A beginner's quadcopter needs a bumper round the outer side of each propeller, 400,000 a year, which the customer fits by thumb. It plugs into two blind sockets, 2.8 mm across and 4 mm deep, that lie 6.3 mm from the rotor axis at 49° to either side of the arm's outward line. Heights are from the sockets' top. The propeller is 79 mm across and sweeps from 10.4 to 15.5 mm. The next rotors, guarded alike, are 85 mm away on a square, and nothing may reach further than 50 mm from the axis. Flying into a wall puts 4.8 N on the outermost point, straight toward the axis, and the blades must still turn freely. Rooms and gardens, dry or damp.

Only the outer side can meet a wall, and between neighbouring discs there are just 6 mm, so the guard is an arc of 139° and no ring. Its 2.8 mm rail runs at a radius of 48.6 mm and 21 mm above the sockets. That leaves 7.7 mm to the blade tips for bending.

At each end the rail dips under the disc to a 3 mm spoke, which runs in to a socket. A 2.3 mm stay with a web props the rail nearer its middle, where the wall hits.

PA6 with 30% glass bends and springs back. It is moulded without slides: the parting follows the widest line of every round rail.

Each peg is 3.8 mm long, with six narrow crush ribs that are 0.06 mm tight. Ribs need far less push than a full round, so a thumb is enough.

The glass is there because of moisture. In plain PA6, I would expect this shape to stay clear of the blades up to about 6 N dry; damp, only to a third of that, about 2 N, which misses the 4.8 N by more than half. With 30% glass, damp PA6 has about 6 GPa, against 3 GPa for plain PA6 dry, so the guard should stay clear up to about 12 N. It weighs 2.6 g, 0.4 g more than in plain PA6, and its mould needs hardened steel, as glass wears it. The bending needs testing, dry and damp, and so does the thumb's push on the harder ribs.

CAD program (CadQuery, mm):

```python
"""Guard, in PA6 with 30% glass. The rotor axis is z and the arm runs out along +x; the sockets' top, from which the brief gives heights, is at z = 35.2."""

import math
import cadquery as cq

SOCKET_R, SOCKET_ANGLE, SOCKET_D, SOCKET_TOP = 6.3, 49, 4.6, 35.2
PEG_D, PEG_LONG, PEG_RIBS, PEG_RIB = 2.8, 3.8, 6, 0.3  # narrow crush ribs, 0.06 tight: a thumb's 20 N a peg in plain PA6, more with glass
RAIL = [(0, 48.6, 56.2), (15, 48.6, 56.1), (30, 48.6, 55.8), (45, 48.6, 55.3), (58, 48.6, 54.7), (65, 48.5, 54.0), (69.5, 47.3, 52.0), (69.5, 45.0, 49.0), (65, 42.6, 46.0),
        (56, 39.7, 43.2), (48, 37.2, 41.6), (43, 35.2, 40.6)]
SPOKE = [(SOCKET_ANGLE, SOCKET_R, 36.8), (45.5, 14, 36.9), (43.8, 22, 37.6), (43.2, 29, 38.9), RAIL[-1]]
STAY = [RAIL[-1], (38, 39.0, 42.0), (32, 42.8, 44.3), (25.5, 45.9, 47.6), (20.3, 47.7, 51.7), (17.6, 48.6, 56.05)]
RAIL_D, SPOKE_D, STAY_D, WEB_T, CAP_HIGH = 2.8, 3.0, 2.3, 2.1, 3.4
WEB = [((24.6, 25.5), 46.0, 47.7), ((20.8, 25.5), 47.5, 51.6), ((18.2, 25.5), 48.5, 55.9)]  # angles from and to, radius, height


def lean(degrees):
    return math.tan(math.radians(degrees))


def polar(angle, radius, z=0.0):
    return cq.Vector(radius * math.cos(math.radians(angle)), radius * math.sin(math.radians(angle)), z)


def pin(d, z0, z1, at=(0, 0), draft=0.7):
    """A boss or core pin, d across at z0, that narrows toward z1 (or widens, with a negative draft)."""
    start, way, long = cq.Vector(*at, z0), cq.Vector(0, 0, z1 - z0), abs(z1 - z0)
    if draft:
        return cq.Workplane(obj=cq.Solid.makeCone(d / 2, d / 2 - long * lean(draft), long, start, way))
    return cq.Workplane(obj=cq.Solid.makeCylinder(d / 2, long, start, way))


def rod(line, d):
    return cq.Workplane(cq.Plane(line.positionAt(0), normal=line.tangentAt(0))).circle(d / 2).sweep(line)


def web_section(angles, radius, z):
    a, b = polar(angles[0], radius, z), polar(angles[1], radius, z)
    x0, x1, y = -0.5, (b - a).Length + 0.6, WEB_T / 2
    wire = cq.Wire.makePolygon([cq.Vector(x0, -y, 0), cq.Vector(x1, -y, 0), cq.Vector(x1, y, 0), cq.Vector(x0, y, 0)], close=True)
    return wire.fillet2D(0.45, wire.Vertices()).moved(cq.Plane(a, xDir=b - a, normal=(0, 0, 1)).location)


# The centre lines of the rail, and of the spoke and stay on one side.
rail = cq.Edge.makeSpline([polar(-a, r, z) for a, r, z in RAIL[:0:-1]] + [polar(*p) for p in RAIL])
spoke = cq.Edge.makeSpline([polar(*p) for p in SPOKE])
stay = cq.Edge.makeSpline([polar(*p) for p in STAY])

# A capped peg with crush ribs.
eye = polar(SOCKET_ANGLE, SOCKET_R).toTuple()[:2]
cap = pin(SOCKET_D, SOCKET_TOP, SOCKET_TOP + CAP_HIGH, eye, 1.5).edges(">Z").fillet(0.5)
tip = SOCKET_TOP - PEG_LONG
less = PEG_LONG * lean(0.6)
rib = (
    cq.Workplane("XY", origin=((1 + PEG_D) / 2, 0, SOCKET_TOP))
    .rect(PEG_D - 1, PEG_RIB)
    .workplane(offset=-PEG_LONG)
    .rect(PEG_D - 1 - 2 * less, PEG_RIB - 2 * less)
    .loft(ruled=True)
)
peg = pin(PEG_D - 0.06, SOCKET_TOP, tip, eye, 0.6)
for k in range(PEG_RIBS):
    peg = peg.union(rib.rotate((0, 0, 0), (0, 0, 1), 360 * k / PEG_RIBS).translate((*eye, 0)))
peg = peg.intersect(pin(PEG_D + 0.06, SOCKET_TOP, tip, eye, 0)).intersect(pin(PEG_D - 0.5, tip, SOCKET_TOP, eye, -40))

# The rail with a knuckle at each end, and on each side a spoke, a stay, the web at the stay's head, and the capped peg.
knuckle = cq.Workplane("XY", origin=rail.positionAt(1).toTuple()).sphere(SPOKE_D / 2 + 0.15)
web = cq.Workplane(obj=cq.Solid.makeLoft([web_section(*row) for row in WEB]))

guard = rod(rail, RAIL_D)
for member in (knuckle, rod(spoke, SPOKE_D), rod(stay, STAY_D), web, cap, peg):
    guard = guard.union(member.mirror("XZ", union=True))

result = guard
```
